The left shoulder spring of a wearable arm support ends in a swivel, and this part covers that end and stops the swivel. Datum: the swivel's axis at the leaf's mid-thickness, with x toward the wearer's midline, y toward the leaf's tip and z up.

- The leaf is 40 × 2.5 mm and ends at y = 16.
- Two M5 button screws at x = ±9, y = 4 clamp a flange under it, 30 mm across and 5 mm thick. Washers are 10 mm wide; the heads reach z = 5.
- A link turns below z = -8.25. Its 5 mm peg, at radius 18, reaches z = -1.75. It must swing 130 degrees, starting 13 degrees forward of -x.
- A 25 mm shoulder strap, with a 4 mm hole at x = 7.5, y = -28, lies against z = -6.25 and pulls with about 15 N.

The stop takes 10 N m. Sweat and knocks are normal; 100 a year.

Slot, stop track and strap tab make this a handed, undercut shape, and 100 a year would not repay a mould. It is printed in PA12.

The cap slides over the leaf's tip in a pocket 40.4 × 2.9 mm. The two screws then drop through 10.4 mm wells, and their heads keep it from sliding off, so it needs no fastener of its own. The crown stands at z = 7.5, above the heads, with rounded edges.

Underneath, an arc 5.4 mm wide guides the peg, and its ends are the stops. 10 N m at 18 mm is 556 N. At either stop the peg bears over 6 mm of height, at 19 MPa. PA12 takes about 45.

A tab 13 mm wide reaches 17.5 mm behind the cap, with a hole for an M3 heat-set insert.

CAD program (CadQuery, mm):

```python
"""Left cap."""

import math
import cadquery as cq

INSERT = {3: (4, 4), 4: (5, 8), 5: (6.4, 9.5)}  # hole and length of the heat-set inserts, whose knurls melt into the wall
WASHER = {3: (3.2, 7, 0.5), 4: (4.3, 12, 1), 5: (5.3, 10, 1)}  # ISO 7089, and for M4 the large ISO 7093: bore, outside, thickness
PRINT_PLAY = 0.2  # at each face of a printed piece
LEAF_W, LEAF_T = 40, 2.5
LEAF_PAST = 16
CAP_W, CAP_L, CAP_TOP, CAP_CORNER, CAP_EDGE, CAP_CROWN = 48, 42, 7.5, 9, 3, 150
CAP_AT = 4  # cap and screws stand ahead of the swivel's axis, on the side that the link's load pulls off the leaf
CAP_SCREWS = [(-9, CAP_AT), (9, CAP_AT)]  # M5, 19 from the flange's heel, so that the faces stay shut
FLANGE_D = 30
FLANGE_T = 5
JOURNAL_STEP_H = 0.5
BEARING_RIM_T = 1.5
SWIVEL, SWIVEL_RANGE = 13, 130  # forward from the cap's outer side; with the arm down the link is held there, on its rear stop
FLANGE_BOTTOM = -LEAF_T / 2 - FLANGE_T
BEARINGS_TOP = FLANGE_BOTTOM - JOURNAL_STEP_H
HUB_TOP = BEARINGS_TOP - BEARING_RIM_T
CAP_BOTTOM = HUB_TOP + 0.5
SWIVEL_PEG_R = 18
SWIVEL_PEG_D = 5
STRAP_SCREW = (-7.5, -28)
STRAP_END = 9
CAP_TAB_W = 13


def make_right_cap():
    """Slides over the leaf's tip, is caught by the two screw heads, and surrounds the flange with 0.4 to spare; the screws place that. The ends of the arc underneath stop the swivel."""
    crown = (
        cq.Workplane("XY")
        .sphere(CAP_CROWN)
        .rotate((0, 0, 0), (0, 1, 0), 90)
        .translate((0, CAP_AT, CAP_TOP - CAP_CROWN))
    )
    cap = (
        cq.Workplane("XY", origin=(0, CAP_AT, CAP_BOTTOM))
        .rect(CAP_W, CAP_L)
        .extrude(CAP_TOP - CAP_BOTTOM + 1)
        .edges("|Z")
        .fillet(CAP_CORNER)
        .intersect(crown)
        .faces(">Z")
        .edges()
        .fillet(CAP_EDGE)
    )
    strap_room = cq.Workplane("XY").box(CAP_W - CAP_CORNER, 2 * STRAP_END, FLANGE_T).translate(
        (STRAP_SCREW[0], CAP_AT - CAP_L / 2, FLANGE_BOTTOM - FLANGE_T / 2)
    )  # room for the strap's end
    tab = (
        cq.Workplane("XY", origin=(0, 0, FLANGE_BOTTOM))
        .pushPoints([(STRAP_SCREW[0], STRAP_SCREW[1] + CAP_TAB_W / 2)])
        .slot2D(2 * CAP_TAB_W, CAP_TAB_W, 90)
        .pushPoints([STRAP_SCREW])
        .circle(INSERT[3][0] / 2)
        .extrude(FLANGE_T - PRINT_PLAY)
    )
    leaf = cq.Workplane("XY").box(LEAF_W + 2 * PRINT_PLAY, CAP_L, LEAF_T + 2 * PRINT_PLAY).translate(
        (0, LEAF_PAST + PRINT_PLAY - CAP_L / 2, 0)
    )
    flange = cq.Workplane("XY", origin=(0, 0, -LEAF_T / 2)).circle(FLANGE_D / 2 + 2 * PRINT_PLAY).extrude(HUB_TOP)
    peg_track = (
        arc_slot(SWIVEL_PEG_R, SWIVEL_PEG_D + 2 * PRINT_PLAY, SWIVEL_RANGE / 2, SWIVEL_PEG_D)
        .extrude(HUB_TOP)
        .rotate((0, 0, 0), (0, 0, 1), SWIVEL + SWIVEL_RANGE / 2 - 90)
        .translate((0, 0, -LEAF_T / 2))
    )
    screw_heads = cq.Workplane("XY").pushPoints(CAP_SCREWS).circle(WASHER[5][1] / 2 + PRINT_PLAY).extrude(CAP_TOP)
    return cap.cut(strap_room).union(tab).cut(leaf).cut(flange).cut(peg_track).cut(screw_heads)


def arc_slot(radius, width, swing, peg):
    """A slot about +Y in which a peg swings so far each way."""
    half = math.radians(swing) - (width - peg) / 2 / radius
    inner, outer = radius - width / 2, radius + width / 2
    x, y = math.sin(half), math.cos(half)
    return (
        cq.Workplane("XY")
        .moveTo(outer * x, outer * y)
        .threePointArc((0, outer), (-outer * x, outer * y))
        .tangentArcPoint((-inner * x, inner * y), relative=False)
        .threePointArc((0, inner), (inner * x, inner * y))
        .tangentArcPoint((outer * x, outer * y), relative=False)
        .close()
    )


result = make_right_cap().mirror("YZ")
```
